Seventeen of these go into each condenser, 51,000 a year. A fin fills the gap between two flat aluminium tubes, takes their heat and gives it to air blown straight through the gap. The outermost two lie between a tube and a side plate.

The gap is 7.9 high. The tubes are 16 wide in the direction of the air, but their edges are rounded to 0.7 radius, so 14.6 is flat. Between the two round headers 126 of length is free; keep 2 clear at each end for the header joints.

The condenser sheds 515 W, about 30 W per fin. Each fin needs at least 0.021 m² of surface. The heat has to cross from tube to fin through metal, along the whole length. The fan is a small axial one, so the air should meet plain, straight passages. It is outdoor air with dust and rain, -40 to +55 °C.

A strip folded to and fro gives many thin walls in one piece, and 51,000 a year suits a fin folding machine. The strip is 0.1 mm aluminium 3003 clad with brazing filler, so each flat crest brings its own solder to the tube in the furnace.

There are 111 walls at 1.1 pitch, 7.9 high and 14.6 deep, as deep as the tube's flat. Their surface is 111 x 7.9 x 14.6 x 2 = 25,600 mm², or 0.0256 m². The passages between them are 1.0 wide and straight.

The thin metal is enough: between two tubes, heat comes from both sides and travels only 3.95 to mid-height. Each half wall carries 30 / 222 = 0.135 W, so the drop to mid-height is about 0.135 x 0.00395 / (2 x 160 x 1.46e-6) = 1.1 K.

The fin is 121.1 long and leaves 2.4 free at each header.

The model, in build123d:

```python
"""Condenser fin."""

from build123d import *

TUBE_PITCH = 9.3
TUBE_W = 16
TUBE_T = 1.4
FIN_T, FIN_PITCH, FIN_COUNT = 0.1, 1.1, 111
FIN_W, FIN_H = TUBE_W - TUBE_T, TUBE_PITCH - TUBE_T

with BuildPart() as fin:
    with BuildSketch(Plane.XZ):
        with Locations(*[(k * FIN_PITCH, FIN_H / 2) for k in range(FIN_COUNT)]):
            Rectangle(FIN_T, FIN_H)
        with Locations(*[((k + 0.5) * FIN_PITCH, FIN_T / 2 if k % 2 else FIN_H - FIN_T / 2) for k in range(FIN_COUNT - 1)]):
            Rectangle(FIN_PITCH, FIN_T)
    extrude(amount=-FIN_W)

result = fin.part
```
